- Purpose: keep dirt and water out of the open rear end of a clutch cylinder, where a pushrod enters.
- Datum: a shoulder on the cylinder; distances run rearward.
- Cylinder neck: groove 24.5 mm across from 0 to 3.15 mm, then 27 mm across to 13 mm. Its mouth is 22 mm wide, with a circlip up to 9.2 mm.
- Rod: 7.2 mm, zinc plated; slides 30 mm and tilts 3 degrees. Its pivot moves from 3.1 mm behind to 26.9 mm ahead of the datum.
- At full stroke the rod's thicker part comes to 22.4 mm.
- The boot is pushed on over an 8.5 mm hexagon and must pass a 38 mm bulkhead hole.
- Air behind the piston must move in and out.
- -40 to 120 °C, traces of DOT 4.
- 20,000 a year.

EPDM withstands glycol fluid and the temperature range, and it stretches over both the neck and the hexagon. Compression moulding suits the shape, whose inner bead can be stripped off the core.

The bead is 2.95 mm wide and 23.9 mm inside, so it grips the 24.5 mm groove. The shell is 30.5 mm across, well inside the bulkhead hole, and 17.5 mm long. That leaves 4.9 mm to the rod's thicker part at full stroke.

Pleats long enough for 30 mm of travel have no room here, so the rod slides through a lip. The lip is 6.9 mm inside, 0.3 mm tight, and only 0.6 mm wide. It sits on a hub at the end of an inward funnel. At full stroke and 3 degrees the rod moves 1.9 mm sideways there; the funnel's 1.4 mm wall gives, and the 13 mm hub has 4.5 mm of room in the neck.

A 1.5 mm hole in the end wall lets the air through.

The model, in CadQuery:

```python
"""Boot. As moulded: in place, the funnel gives and the hub follows the rod."""

import cadquery as cq

SPIGOT_D = 27
BOOT_GROOVE_D, BOOT_GROOVE_W = 24.5, 3.15
EDGE = 0.5
BOOT_D, BOOT_END_D, BOOT_L, BOOT_R = 30.5, 29.5, 17.5, 3.5
BOOT_GRIP, BOOT_WALL, BOOT_FUNNEL_D, BREATHER_D = 0.3, 1.5, 17, 1.5
BOOT_LIP_AT, BOOT_LIP_T, BOOT_HOLE, BOOT_HUB_D, BOOT_HUB_L = 9.8, 0.6, 6.9, 13, 3.5  # the hub's lip grips and wipes the rod


def section(*corners):
    """A closed outline of corners (u, v) or (u, v, radius)."""
    points = [c[:2] for c in corners]
    outline = cq.Sketch().polygon(points + points[:1])
    for u, v, radius in (c for c in corners if len(c) == 3):
        outline = outline.reset().vertices(cq.selectors.NearestToPointSelector((u, v, 0))).fillet(radius)
    return outline.reset()


bead, roof, funnel, hole, hub, hub_end = BOOT_GROOVE_W - 0.2, BOOT_L - BOOT_WALL, BOOT_FUNNEL_D / 2, BOOT_HOLE / 2, BOOT_HUB_D / 2, BOOT_LIP_AT + BOOT_HUB_L
profile = section((BOOT_GROOVE_D / 2 - BOOT_GRIP, 0), (BOOT_D / 2, 0), (BOOT_END_D / 2, BOOT_L, BOOT_R), (funnel, BOOT_L, 2), (hub - BOOT_WALL, hub_end + EDGE),
                  (hole, BOOT_LIP_AT + BOOT_LIP_T), (hole, BOOT_LIP_AT), (hub, BOOT_LIP_AT, EDGE), (hub, hub_end), (funnel + 0.5, roof),
                  (SPIGOT_D / 2, roof, BOOT_R - BOOT_WALL), (SPIGOT_D / 2, bead), (BOOT_GROOVE_D / 2 - BOOT_GRIP, bead))
boot = cq.Workplane("XZ").placeSketch(profile).revolve(360, (0, 0, 0), (0, 1, 0))
breather = cq.Workplane("XY", origin=(funnel + 1.5, 0, BOOT_L)).circle(BREATHER_D / 2).extrude(-(BOOT_WALL + 0.5))

result = boot.cut(breather)
```
